- A link between a robot's elbow rocker and its wrist, one of those that keep the load level.
- Datum: the pivot axis at the rocker. The wrist pivot is parallel to it, 1,400 mm away.
- The rod runs between two parallel planes 65 mm apart: the rocker's face on one side, the wrist horn's on the other. The pins stand on these faces, so they enter from opposite sides. Keep 5 mm off both planes.
- At each pivot: a taper roller pair, 40 × 68 × 38 mm, starting 17 mm from the face that carries the pin; a 50 × 62 × 7 mm seal between that face and the bearing; on the open side a 102 mm cap with four M5 screws on an 86 mm circle.
- Load: 6 kN along the rod at rest, 12 kN either way in a hard stop.
- Indoors, dusty, in constant motion. Yearly need: 100.

Two bearing eyes, 1,400 mm apart, have to take 12 kN of pull or push. Ductile iron, sand cast flat, gives eyes and shank in one piece, and only the eyes are faced and bored.

Each eye is 110 mm across, enough for the cap and its screws, and is faced to 55 mm, which leaves 5 mm to either plane. The bearing's 68 mm bore ends at a shoulder, with the 62 mm seal bore behind it. The two eyes open to opposite sides, as their pins do.

The shank is 42 mm thick and tapers from about 84 to 68 mm high. A channel in its back leaves a 20 mm web and two ribs. The smallest section is about 1,800 mm², so 12 kN makes 7 MPa. Buckling over 1,400 mm would take about 200 kN. Three small holes in the web take the screws that hold the casting for machining.

The model, in CadQuery:

```python
"""Front rod."""

from math import acos, atan2, copysign, cos, degrees, hypot, pi, radians, sin, tan
import cadquery as cq

STOCK = 4  # on cast faces that are machined
DRAFT = 1.5
LEAD_IN = 0.8


def polar(length, angle, start=(0, 0)):
    return start[0] + length * cos(radians(angle)), start[1] + length * sin(radians(angle))


def circle(d, count, first=0):
    return tuple(polar(d / 2, first + 360 * k / count) for k in range(count))


class Hub(tuple):
    """In an outline, a circle that it wraps. A plain (x, y, r) is a corner, rounded by r."""


FOREARM = 1400
HORN_OUT, ROCKER_OUT = 170, 235  # z of the wrist horn's face and of the rocker's, from the forearm's middle plane; the rod runs between them
PIVOT_GAP = 5
LINK_OUT = (HORN_OUT + ROCKER_OUT) / 2

PIVOT_SPACER = 17
BEARING_D, BEARING_WIDTH = 68, 38  # taper roller bearing pair 32008 X/DF, 40x68x38
SEAL_D = 62
CAP_SCREW_D, CAP_SCREW_DRILL = 5, 4.2
CAP_SCREW_THREAD, CAP_SCREW_DEPTH = 13, 15
EYE_R = 55
TOOLING_HOLE = 6.6
ROD_HALF, LINK_THICK = 38, 46
ROD_OUTLINE = (Hub((0, 0, EYE_R - 2)), (150, -ROD_HALF - 4, 400), (FOREARM - 110, -ROD_HALF + 4, 200),
               Hub((FOREARM, 0, EYE_R - 2)), (FOREARM - 110, ROD_HALF - 4, 200), (150, ROD_HALF + 4, 400))
ROD_CHANNEL = ((90, -27, 20), (FOREARM - 90, -20, 18), (FOREARM - 90, 20, 18), (90, 27, 20))  # in the back


def normals(circles):
    """The outward direction of each straight that joins one circle of an outline to the next."""
    return [atan2(b[1] - a[1], b[0] - a[0]) - acos((a[2] - b[2]) / hypot(b[0] - a[0], b[1] - a[1]))
            for a, b in zip(circles, [*circles[1:], circles[0]])]


def outline(nodes, inset=0, z=0):
    """A closed wire of arcs and tangents, anticlockwise round hubs and rounded corners."""
    ways = normals([node if isinstance(node, Hub) else (*node[:2], 0) for node in nodes])
    arcs = []
    for k, node in enumerate(nodes):
        x, y, r = node
        sweep = (ways[k] - ways[k - 1]) % (2 * pi)
        if not isinstance(node, Hub):
            sweep -= 2 * pi * (sweep > pi)
            r = copysign(r, sweep)
            x, y = polar(-r / cos(sweep / 2), degrees(ways[k - 1] + sweep / 2), (x, y))
        arcs.append([polar(r - inset, degrees(ways[k - 1] + sweep * part), (x, y)) for part in (0, 0.5, 1)])
    path = cq.Workplane("XY", origin=(0, 0, z)).moveTo(*arcs[-1][2])
    for start, middle, end in arcs:
        path = path.lineTo(*start).threePointArc(middle, end)
    return path.close().val()


def slab(nodes, z0, z1, parting, draft=DRAFT):
    """A cast body: the outline at the parting, drawn in toward z0 and z1."""
    wires = [outline(nodes, abs(z - parting) * tan(radians(draft)), z) for z in sorted({z0, parting, z1})]
    return cq.Workplane(obj=cq.Solid.makeLoft(wires, True))


def spun(points, origin=(0, 0, 0)):
    """A body of revolution about z, through (radius, z)."""
    return cq.Workplane("XZ", origin=origin).polyline(points).close().revolve(360, (0, 0, 0), (0, 1, 0))


def drill_point(d):
    return d / 2 / tan(radians(59))


def link_eye(x):
    half = (ROCKER_OUT - HORN_OUT) / 2 - PIVOT_GAP + STOCK
    return spun([(0, -half), (EYE_R - 1, -half), (EYE_R, 0), (EYE_R - 1, half), (0, half)], (x, 0, LINK_OUT))


def eye_seat():
    """Both faces of the eye that turns on a pivot, with the seats of bearing and seal."""
    mouth = PIVOT_SPACER + BEARING_WIDTH + PIVOT_GAP
    across, bearing, seal = EYE_R + 3, BEARING_D / 2, SEAL_D / 2
    seat = spun([
        (0, PIVOT_GAP - STOCK - 1),
        (across, PIVOT_GAP - STOCK - 1),
        (across, PIVOT_GAP),
        (seal + 1, PIVOT_GAP),
        (seal + 1, PIVOT_GAP + 1),
        (seal, PIVOT_GAP + 1),
        (seal, PIVOT_SPACER - LEAD_IN),
        (seal + LEAD_IN, PIVOT_SPACER),
        (bearing, PIVOT_SPACER),
        (bearing, mouth - LEAD_IN),
        (bearing + LEAD_IN, mouth),
        (across, mouth),
        (across, mouth + STOCK + 1),
        (0, mouth + STOCK + 1),
    ])
    r, core = CAP_SCREW_D / 2, CAP_SCREW_DRILL / 2
    tapped = spun([
        (0, 1),
        (r, 1),
        (r, -CAP_SCREW_THREAD),
        (core, -CAP_SCREW_THREAD),
        (core, -CAP_SCREW_DEPTH),
        (0, -CAP_SCREW_DEPTH - drill_point(CAP_SCREW_DRILL)),
    ])
    for x, y in circle(86, 4, 45):
        seat = seat.union(tapped.translate((x, y, mouth)))
    return seat


back, face = LINK_OUT - LINK_THICK / 2, LINK_OUT + LINK_THICK / 2

channel = slab(ROD_CHANNEL, back - 1, LINK_OUT - 1, back - 1, 5).faces(">Z").edges().fillet(6)

front_rod_skin = (
    slab(ROD_OUTLINE, back, face - 4, LINK_OUT)
    .faces("<Z").edges().fillet(5)
    .faces(">Z").edges().fillet(14)
    .union(link_eye(0))
    .union(link_eye(FOREARM))
    .cut(channel)
)

tooling_holes = (
    cq.Workplane("XY", origin=(FOREARM / 2, 0, face))
    .pushPoints([(-580, 0), (0, 0), (580, 0)])
    .circle(TOOLING_HOLE / 2)
    .extrude(-28)
)

seat = eye_seat()

result = (
    front_rod_skin
    .cut(tooling_holes)
    .cut(seat.rotate((0, 0, 0), (1, 0, 0), 180).translate((0, 0, ROCKER_OUT)))
    .cut(seat.translate((FOREARM, 0, HORN_OUT)))
)
```
